Design the wheel that drives a robot's rubber-cleated track, and to which a road wheel can be coupled. The datum is the track's middle plane, with z outward.

- Chain: polyamide links, whose hinge pins run at 122 mm radius and whose inner faces at 118. Tooth pockets come every 15.3 mm, two to a link. They are 5 mm deep, 21 mm wide, 6.4 mm long at the floor, with 12° flanks.
- Guide horns inside the chain leave 23 mm between them.
- Shaft: 25 mm, with a shoulder at z = −16 and a lock nut at z = 14. It has two opposite keys, 8 mm wide, from z = −12 to 10, with their tops 15.5 mm from the axis.
- Road wheel: driven by three 8 mm pins on a 54 mm circle, which must sit fast in this part's outer face.
- Torque: 34 N m, peaks of 70 N m, both ways.
- Grit, mud and salt water. Keep it light.
- 240 a year.

At 122 mm radius a pocket every 15.3 mm means 50 teeth. The peak pull is 70 / 0.122 = 574 N, little even for one tooth, so wear and mass decide. I take 7075-T6 with 40 µm of hard anodising against grit.

The tips stand at 123 mm radius and fill the pockets' 5 mm depth. The rim is 20 mm wide and clears the horns by 1.5 mm a side. Its teeth form two rows, each 6 mm wide, with a groove between.

The hub is 76 mm across, because it must hold the pins: that leaves 7 mm of metal outside them and 7 mm between a pin and the nearest keyway. At peak each pin carries 70 / (3 × 0.027) = 864 N, and sits 12 mm deep in a press fit.

Between hub and rim an 8 mm web with ten windows leaves spokes about 11 mm wide. The blank is turned, teeth and windows are milled from both sides, and the keyways are broached. Bore, keyways and pin holes are plugged while the part is anodised: half of the 40 µm grows outward, and would close them by 40 µm across, too tight for shaft and pins. Salt water would eat the bare 7075 there, next to steel, so bore and keyways are greased at assembly and the pins pressed in with retaining compound.

CAD program (CadQuery, mm):

```python
"""Sprocket."""

import math
import cadquery as cq

TRACK_Y = 172
LEAD_IN = 0.4  # chamfer on bores, spigots and shaft ends
DOWEL_GRIP = 0.02  # of an undersize reamer


def polar(radius, angle, centre=(0, 0)):
    return centre[0] + radius * math.cos(math.radians(angle)), centre[1] + radius * math.sin(math.radians(angle))


SHAFT_D = 25
SPROCKET_Z = 156
SPROCKET_HUB = 186
KEY_W = 8
KEYWAY_TOP = 15.8

SPROCKET_R, SPROCKET_TEETH, SPROCKET_W, SPROCKET_BOSS = 122, 50, 20, 76
TOOTH_TIP_R, TOOTH_FLANK, TOOTH_GAP = 123, 12, (119.5, 4.05)  # the teeth stand 5 deep in the links, and friction holds on flanks so steep; radius and size of the round between two
LINK_HALF = 4
DOG_CIRCLE = 54

low, high, root = -SPROCKET_W / 2, SPROCKET_W / 2, SPROCKET_R - LINK_HALF
hub_low, hub_high = SPROCKET_Z - TRACK_Y, SPROCKET_HUB - TRACK_Y

hub = (
    cq.Workplane("XY", origin=(0, 0, hub_low))
    .circle(SPROCKET_BOSS / 2)
    .circle(SHAFT_D / 2)
    .extrude(hub_high - hub_low)
    .faces("|Z")
    .edges()
    .chamfer(LEAD_IN)
)
web = cq.Workplane("XY").circle(root - 4).circle(SPROCKET_BOSS / 2).extrude(4, both=True)
rim = (
    cq.Workplane("XY", origin=(0, 0, 4))
    .circle(TOOTH_TIP_R)
    .extrude(high - 4)
    .faces("|Z")
    .edges()
    .chamfer(LEAD_IN)
    .faces(">Z")
    .workplane()
    .hole(2 * root - 18)
)

# the space between two teeth
(gap_r, round_r), lean = TOOTH_GAP, TOOTH_FLANK + 180 / SPROCKET_TEETH
spread = math.sin(math.radians(lean))
inner = polar(round_r, 90 + lean, (gap_r, 0))
outer = polar(round_r + 8 * spread, 90 + lean, (gap_r + 8, 0))
gap = (
    cq.Workplane("XY", origin=(0, 0, low))
    .moveTo(*outer)
    .lineTo(*inner)
    .threePointArc((gap_r - round_r, 0), (inner[0], -inner[1]))
    .lineTo(outer[0], -outer[1])
    .close()
    .extrude(SPROCKET_W)
)
gaps = cq.Workplane("XY").polarArray(0, 0, 360, SPROCKET_TEETH).eachpoint(gap.val())

window = (
    cq.Workplane("XY", origin=(0, 0, low))
    .polyline([polar(42, -10), polar(104, -15), polar(106, 0), polar(104, 15), polar(42, 10)])
    .close()
    .extrude(SPROCKET_W)
    .edges("|Z")
    .fillet(5.5)
)
windows = cq.Workplane("XY").polarArray(0, 0, 360, 10).eachpoint(window.val())

keyways = cq.Workplane("XY", origin=(0, 0, hub_low)).rect(2 * KEYWAY_TOP, KEY_W).extrude(hub_high - hub_low)

sprocket = (
    hub.union(web)
    .union(rim)
    .union(rim.mirror("XY"))
    .cut(gaps)
    .cut(windows)
    .faces(">Z")
    .workplane(origin=(0, 0, hub_high))
    .polarArray(DOG_CIRCLE / 2, 60, 360, 3)
    .cskHole(8 - DOWEL_GRIP, 8 - DOWEL_GRIP + 2 * LEAD_IN, 90, depth=12)
    .polarArray(DOG_CIRCLE / 2, 60, 360, 3)
    .hole(7.8, depth=13)
    .cut(keyways)
)

result = sprocket
```
